- Leads a 5 mm wire rope down out of a jib's tip. It also signals the top of the stroke: a stop on the rope lifts it.
- Datum: the jib arm's underside, z up, rope on the axis.
- Slides in a steel guide with a Ø20.2 bore, from z = -10.35 to 24. Travel 32 mm up, ended by the guide's lower face.
- Carries a steel switch target, M16 × 1.5 inside and 10 mm high, which rests on the guide's top.
- A spring, Ø27 inside and Ø31 outside, pushes it down. It is 52 mm long at rest, under the guide.
- The rope's stop has a Ø30 flange and arrives from below.
- The rope swings out to all sides as the operator pulls the load.
- Worst push 2,670 N, if the limit switch fails.
- Surrounded by a coiled cable with a Ø49 opening.
- Dry, indoors. 150 a year.

The rope rubs here at every swing, so the sleeve is acetal: it wears instead of the rope and slides dry in its steel guide. It is drilled from both ends and turned.

The 8 mm bore opens over the last 24 mm to a 22 mm mouth. That curve has a radius of about 45 mm, so a rope that slants by up to 30° finds no edge.

A Ø34 head at the bottom seats the spring and meets the rope's stop on a broad ring. Above it, a Ø26 step fits inside the spring and ends at z = -42.35, which gives the 32 mm of travel. In the worst case the step presses on the guide over about 138 mm² inside the chamfers: 19 MPa, which acetal bears for a short time.

The shank is Ø20, 0.1 mm free all round. The top is threaded M16 × 1.5 for the target, with a relief so that it screws down to the shoulder.

The part in OpenSCAD (millimetres):

```openscad
// Fairlead. M16 x 1.5 at its top.

$fn = 96;

LEAD = 0.5;
RING_T = 6.35;
FAIRLEAD_D = 20;
FAIRLEAD_BORE = 8;
FAIRLEAD_MOUTH = 22;
FAIRLEAD_FLARE = 24;
FAIRLEAD_THREAD = 16;
FAIRLEAD_HEAD = 34;
FAIRLEAD_HEAD_H = 10;
FAIRLEAD_STEP = 26;
FAIRLEAD_TRAVEL = 32;
LEADER_TOP = 24;
LEADER_COLLAR_H = 4;
FLAG_H = 10;
RETURN_L = 52;

LEADER_LOW = -RING_T - LEADER_COLLAR_H;
FAIRLEAD_SEAT = LEADER_LOW - RETURN_L;
FAIRLEAD_LOW = FAIRLEAD_SEAT - FAIRLEAD_HEAD_H;

top = LEADER_TOP + FLAG_H;
throat = FAIRLEAD_LOW + FAIRLEAD_FLARE;
eps = 0.01;

// Half section of one step, with a lead-in on its upper corner and, if low is set, on its lower one.
module step(d, a, b, low = 0) {
    polygon([
        [0, a], [d / 2 - low, a], [d / 2, a + low],
        [d / 2, b - LEAD], [d / 2 - LEAD, b], [0, b]
    ]);
}

// Half section of the bore: flared mouth below, lead-in at the top.
module bore() {
    flare_w = (FAIRLEAD_MOUTH - FAIRLEAD_BORE) / 2;
    // The flare's arc is tangent to the bore at the throat.
    flare_r = (pow(flare_w, 2) + pow(FAIRLEAD_FLARE, 2)) / (2 * flare_w);
    flare_a = asin(FAIRLEAD_FLARE / flare_r);
    steps = 48;

    polygon(concat(
        [[0, FAIRLEAD_LOW - eps], [FAIRLEAD_MOUTH / 2, FAIRLEAD_LOW - eps]],
        [for (i = [steps : -1 : 0])
            let (a = flare_a * i / steps)
            [FAIRLEAD_BORE / 2 + flare_r * (1 - cos(a)), throat - flare_r * sin(a)]],
        [
            [FAIRLEAD_BORE / 2, top - LEAD],
            [FAIRLEAD_BORE / 2 + LEAD, top],
            [FAIRLEAD_BORE / 2 + LEAD, top + eps],
            [0, top + eps]
        ]
    ));
}

module sleeve() {
    rotate_extrude()
        difference() {
            union() {
                step(FAIRLEAD_HEAD, FAIRLEAD_LOW, FAIRLEAD_SEAT, low = LEAD);
                step(FAIRLEAD_STEP, FAIRLEAD_SEAT, LEADER_LOW - FAIRLEAD_TRAVEL);
                step(FAIRLEAD_D, FAIRLEAD_SEAT, LEADER_TOP);
                step(FAIRLEAD_THREAD, 0, top);
            }
            bore();
            // thread undercut
            translate([FAIRLEAD_THREAD / 2 - 1.2, LEADER_TOP])
                square([1.2 + eps, 2.65]);
        }
}

sleeve();
```
